A vertical guide rail runs up and down behind a robot's front cheek plate, within reach of hands. Cover it.

Datum: x = 0 at the rail's centre, y = 0 on the cheek's front face (backwards positive), z = 0 at its lower edge.

- Cover the rail, 15 mm wide, from the cheek's top to z = 550, and at least three quarters of its width from z = -80 to 0.
- The cheek is 12 thick and ends at z = 292. A horn on it, x = -95 to -73 at its top and wider to the left below, goes on to z = 472.
- A motor plate's right face lies at x = -61, behind the cheek, from z = -45 to 67.
- A gripper passes 8 mm in front of the cheek. The moving arm passes at y = 36, to the right of x = 24.
- Carry an M10 bulkhead grease nipple that can be reached from the right.
- It must come off with screws that are reached from outside, and stand accelerations of 26 m/s².
- 150 a year.

With 8 mm in front of the cheek, only a sheet fits. 2 mm of DC01 lies flat on the cheek and leaves 6 mm for the gripper. It is laser cut, bent and painted.

The front is 671 high, from z = -96 to 575. Above the cheek it is folded back by 32 mm on the right, which shuts the side from z = 292 upward and stays 6 mm in front of the passing arm. That flange carries the grease nipple in a 10.4 mm hole. Below the cheek, a flange on the left lies against the motor plate.

For fastening, a tab steps back by the cheek's thickness and reaches behind the horn. Three clinched M4 nuts on it, and one on the lower flange, take screws that come through horn and motor plate. So the screws turn from outside, and no nut has to be held. The lower part of the front is narrower than the upper, and leaves 2.5 mm of the rail's width bare below the cheek.

The wide part starts at z = 272, so it overlaps the cheek by 20 mm, and the flange starts level with the cheek's top. With the wide part from z = 302 and the flange from z = 322, the 2.5 mm would stay bare for 10 mm above the cheek too, and the side would be open for 30 mm: a finger could reach the moving rail there.

The model, in build123d:

```python
"""Guide cover.

Its origin lies at x = -71, y = -2, z = -96 of the brief's datum. The constants count from the robot's origin, where that datum is (1585, -1030, 598).
"""

from collections import defaultdict
from typing import NamedTuple
from build123d import *

UP = (0, 0, 1)
LEFT = (-1, 0, 0)
RIGHT = (1, 0, 0)
FRONT = (0, -1, 0)
BACK = (0, 1, 0)
CUT = Mode.SUBTRACT
CAP, BUTTON, SUNK = "ISO4762", "ISO7380", "ISO10642"
CLINCH = {4: (5.4, 7.9), 5: (6.4, 8.7)}  # self-clinching nuts: shank, body
EDGE_BREAK = 0.25  # brushed onto the flat blank, which is too large for the tumbler


class Guide(NamedTuple):
    """A profile rail and its ball block."""
    width: float
    height: float
    waist: float
    screw: int
    hole: float
    head: float
    sink: float
    top: float
    gap: float
    block: tuple
    steel: float
    holes: tuple
    deep: float


GUIDE_15 = Guide(15, 15, 11, 4, 4.5, 7.5, 5.3, 28, 4.3, (61.4, 34), 39.4, (26, 26), 5)
PINION_HUB_L = 13
PINION_FACE = 22
PINION_L = PINION_HUB_L + PINION_FACE
SHAFT_SHOULDER = 5
MOUNT_T = 12
DRIVE_REACH = SHAFT_SHOULDER + PINION_L + 1  # from the reducer's face to the rack's seat
ARM_X = 1553
ARM_Y = -950
ARM_D = 80
ARM_FRONT = ARM_Y - ARM_D / 2
VERTICAL_AXIS = Vector(ARM_X - DRIVE_REACH, -945, 597)
CHEEK_T = 12
CHEEK_Z = 598
CHEEK_TOP = 890
CHEEK_FRONT = ARM_FRONT - GUIDE_15.top
COVER_X, COVER_Z, COVER_TOP, COVER_T, COVER_RIGHT, COVER_NARROW, COVER_LIP = 1514, 502, 1173, 2, 1607, 1590, 32
COVER_TAB_Z, COVER_TAB_X, COVER_SCREW_X = (910, 1060), 1491, 1500
NIPPLE_AT = Vector(COVER_RIGHT, CHEEK_FRONT + 2, 961)
NIPPLE_D = 10


def frame(at, z=UP, x=None):
    """A place at a point, with its own z, and x if that matters."""
    return Location(Plane(origin=at, z_dir=z, x_dir=x or (RIGHT if abs(Vector(z).X) < 0.9 else BACK)))


class Screws(NamedTuple):
    """A set of like screws. grip: from the seat to the thread; way: where the heads look; sink: depth of the counterbore."""
    kind: str
    d: int
    length: int
    grip: float
    way: tuple
    seats: list
    sink: float = 0

    @property
    def name(self):
        return f"{ {CAP: 'Cap', BUTTON: 'Button', SUNK: 'Countersunk'}[self.kind]} screw M{self.d}x{self.length}"

    @property
    def places(self):
        return [frame(seat, self.way) for seat in self.seats]


COVER_SCREWS = Screws(BUTTON, 4, 16, CHEEK_T, FRONT, [Vector(COVER_SCREW_X, CHEEK_FRONT - CHEEK_T, z) for z in (921, 983, 1045)])
COVER_FOOT_SCREW = Screws(BUTTON, 4, 16, MOUNT_T, LEFT, [Vector(VERTICAL_AXIS.X, CHEEK_FRONT + 10, 575)])


def across(axis, at):
    """The sketch plane square to an axis: (y, z), (x, z) or (x, y)."""
    return {"x": Plane.YZ.offset(at), "y": Plane.XZ.offset(-at), "z": Plane.XY.offset(at)}[axis]


def rods(spots, way, d, span, mode=Mode.ADD):
    """Cylinders from span[0] to span[1] along the way from each spot."""
    with Locations(*[frame(Vector(spot) + Vector(way) * min(span), way) for spot in spots]):
        Cylinder(d / 2, abs(span[1] - span[0]), align=(Align.CENTER, Align.CENTER, Align.MIN), mode=mode)


def nut_places(screws, t):
    """Where the nuts of these screws sit, behind a sheet or washer so thick."""
    return [frame(spot - Vector(screws.way) * (screws.grip + t), -Vector(screws.way)) for spot in screws.seats]


def clinch(origin, t, *sets):
    """Holes for the clinch nuts of these screws."""
    for screws in sets:
        rods([place.position - origin for place in nut_places(screws, t)], screws.way, CLINCH[screws.d][0], (-0.5, t + 0.5), CUT)


def outline(corners, radius=0):
    """A polygon in the sketch, its corners rounded."""
    shape = Face(Wire.make_polygon(corners))
    shape = shape if shape.normal_at().Z > 0 else Face(Wire.make_polygon(corners[::-1]))
    add(shape.fillet_2d(radius, shape.vertices()) if radius else shape)


def break_edges(sheet, t, size):
    """Breaks the cut edges that are still square, on both faces of a sheet so thick. With size 0 they stay as the laser leaves them."""
    if size:
        normals = defaultdict(list)
        for face in sheet.faces():
            for edge in face.edges():
                normals[edge].append(face.normal_at(edge @ 0.5))
        chamfer([edge for edge, sides in normals.items() if edge.length > t + size and sides[0].get_angle(sides[-1]) > 60], size)


def folded(axis, span, path, t, r=None, edge=0):
    """Bent sheet across an axis. The path lies on one face, the metal to its left; r is the inner radius of the bends."""
    r, path = r or t, [Vector(*corner) for corner in path]
    ways = [(b - a).normalized() for a, b in zip(path, path[1:])]
    lefts = [Vector(-way.Y, way.X) for way in ways]
    other = [corner + (a + b) * (t / (1 + a.dot(b))) for corner, a, b in zip(path, [lefts[0], *lefts], [*lefts, lefts[-1]])]
    with BuildSketch(across(axis, span[0])) as section:
        outline([*path, *other[::-1]])
        for k, (a, b) in enumerate(zip(ways, ways[1:]), 1):
            for corner, radius in zip((path[k], other[k]), (r + t, r) if a.cross(b).Z > 0 else (r, r + t)):
                fillet(section.vertices().sort_by_distance(corner)[0], radius)
    with BuildPart() as strip:
        extrude(section.sketch, amount=span[1] - span[0], dir={"x": RIGHT, "y": BACK, "z": UP}[axis])
        break_edges(strip, t, edge)
    add(strip.part)


COVER_AT = Vector(COVER_X, CHEEK_FRONT - CHEEK_T - COVER_T, COVER_Z)
edge = EDGE_BREAK

ease, right, narrow, foot = 2 * COVER_T, COVER_RIGHT - COVER_X, COVER_NARROW - COVER_X, VERTICAL_AXIS.X + MOUNT_T - COVER_X
step, knee, top, behind = CHEEK_Z - COVER_Z - 3, CHEEK_TOP - COVER_Z - 20, COVER_TOP - COVER_Z, CHEEK_T + 2 * COVER_T  # the side flange starts 20 above the knee, at the cheek's top
with BuildPart() as cover:
    with BuildSketch(Plane.XZ):
        outline([(foot + ease, 0), (narrow, 0), (narrow, knee), (right - ease, knee), (right - ease, top), (ease, top), (ease, step), (foot + ease, step)])
    extrude(amount=-COVER_T)
    break_edges(cover, COVER_T, edge)
    folded("z", (knee + 20, top), [(right - 2 * ease, 0), (right, 0), (right, COVER_LIP)], COVER_T, edge=edge)
    folded("z", (0, step - 3), [(foot, COVER_LIP), (foot, 0), (foot + 2 * ease, 0)], COVER_T, edge=edge)
    folded("z", [z - COVER_Z for z in COVER_TAB_Z], [(COVER_TAB_X - COVER_X, behind - COVER_T), (0, behind - COVER_T), (0, 0), (2 * ease, 0)], COVER_T, edge=edge)
    clinch(COVER_AT, COVER_T, COVER_SCREWS, COVER_FOOT_SCREW)
    rods([NIPPLE_AT - COVER_AT], LEFT, NIPPLE_D + 0.4, (0, COVER_T), CUT)

result = cover.part
```
